Beside each hip of a patient in a traction chair hangs a foam roll, 263 mm long with a 20 mm bore. Its core hangs from a bracket with a 20.1 mm vertical socket; heights here count from the socket's mouth. The foam's top is 30 mm below it. A 6 mm thumb screw crosses the socket 20 mm up. The roll must come off by hand, and rise 4 mm if the seat lifts it, so that an inductive sensor 44.5 mm up sees the core's end. An M8 screw holds a retaining disc under the foam. A hip leans on the roll's middle with up to 150 N sideways, along the thumb screw. The parts are wiped with disinfectant. Quantity: 120 a year.

Ground 20 mm bar in 304 already has the diameter that socket and foam need, and it resists disinfectant without a coating that would scrape off. Only its ends and holes are machined.

At 333 mm, it spans the foam and the 30 mm gap and enters the socket by 40 mm. Hanging, its end is 4.5 mm below the sensor; lifted 4 mm, it comes within 0.5 mm.

The cross hole is 10 mm for a 6 mm screw, which gives exactly that lift. A round hole does this without milling a slot. Its centre lies 2 mm below the screw's, so the rod hangs from the hole's upper edge.

A 150 N push 162 mm below the socket makes 24 N m. About 13 N m is left at the hole, where the modulus is some 230 mm³: 58 MPa. The foot has an M8 thread, 16 mm deep.

CAD program (OpenSCAD, mm):

```openscad
/*
Bolster rod. z = 0 is its foot, 293 below the socket's mouth when it hangs.

The _V heights count from the chair's recline axis, which puts the mouth at 348.
*/

$fn = 96;
eps = 0.01;

PITCH = 1.25;  // M8
POST_D = 20;
BRACKET_V = [348, 418];
BOLSTER_V = [55, 318];
BOLSTER_SOCKET = 40;
BOLSTER_LIFT = 4;
BOLSTER_TOP = BRACKET_V[0] + BOLSTER_SOCKET;
BOLSTER_SCREW_V = BRACKET_V[0] + BOLSTER_SOCKET / 2;

BOLSTER_ROD_L = BOLSTER_TOP - BOLSTER_V[0];

// A shaft from z = 0, with a lead-in at each free edge.
module shaft(d, length, edge = 1) {
    r = d / 2;
    rotate_extrude()
        polygon([
            [0, 0], [r - edge, 0], [r, edge],
            [r, length - edge], [r - edge, length], [0, length]
        ]);
}

// A blind thread going up from z = 0, with the tap drill's run-out beyond it.
module tapped(d, pitch, depth) {
    core = round((d - pitch + 0.01) * 10) / 10;
    end = depth + 3 * pitch;
    rotate_extrude()
        polygon([
            [0, -eps], [d / 2, -eps], [d / 2, depth],
            [core / 2, depth], [core / 2, end], [0, end + 0.3 * core]
        ]);
}

difference() {
    shaft(POST_D, BOLSTER_ROD_L);

    translate([0, 0, BOLSTER_SCREW_V - BOLSTER_LIFT / 2 - BOLSTER_V[0]])
        rotate([0, 90, 0])
            cylinder(d = 6 + BOLSTER_LIFT, h = POST_D + 2 * eps, center = true);

    tapped(8, PITCH, 16);
}
```
